- Hangs a lifting tool on its swivel shaft. Datum: the shaft's axis, x forward.
- Above: a hub of 56 mm outside, welded on. The 35 mm shaft passes through, and a lock nut with tab washer tightens from below.
- Below: two upright 12 mm plates, welded on, with inner faces 94 mm apart. They run from x = -58 to 50.
- Behind: two removable 12 mm brackets for a brake stand on top at y = ±42. M6 screws from below hold them at x = -108 and -72.
- Load: 4.1 kN hanging, plus 520 N m tipping along x.
- 40 a year.

The tipping moment governs. Spread over the 56 mm hub it is a couple of 9.3 kN. Each force bends roughly 50 mm of plate across the 94 mm between the uprights. At 12 mm thickness that comes to about 180 MPa, and the hanging weight adds some 40, so S355 has enough in hand.

In plan it is a plain rectangle, 186 × 132 mm. The width leaves a 7 mm ledge outside each upright for a fillet weld. The length runs back to x = -124 to carry the brake brackets, so they need no plate of their own.

The centre hole is 36 mm, half a millimetre clear of the shaft all round, because the hub does the locating. Four 6.6 mm holes take the bracket screws. One laser-cut blank with drilled holes is all it needs.

The model, in FreeCAD:

```python
"""Tool flange."""

import FreeCAD as App
import Part
from FreeCAD import Vector

CLEAR = {4: 4.5, 5: 5.5, 6: 6.6, 8: 9, 10: 11, 12: 13.5, 16: 17.5, 20: 21}
CALIPER_SCREWS = [(17, -42), (17, 42)]
SWIVEL_BEARING = (35, 62, 18)
FLANGE_T = 12
WING_SCREWS = (-108, -72)

WING_FEET = [(x, y) for _, y in CALIPER_SCREWS for x in WING_SCREWS]

flange = Part.makeBox(186, 132, FLANGE_T, Vector(-124, -66, 0))
corners = [e for e in flange.Edges if abs(e.BoundBox.ZLength - FLANGE_T) < 0.01]
flange = flange.makeFillet(10, corners)

holes = [Part.makeCylinder(SWIVEL_BEARING[0] / 2 + 0.5, FLANGE_T + 2, Vector(0, 0, -1))]
for x, y in WING_FEET:
    holes.append(Part.makeCylinder(CLEAR[6] / 2, FLANGE_T + 2, Vector(x, y, -1)))

result = flange.cut(holes)
Part.show(result)
```
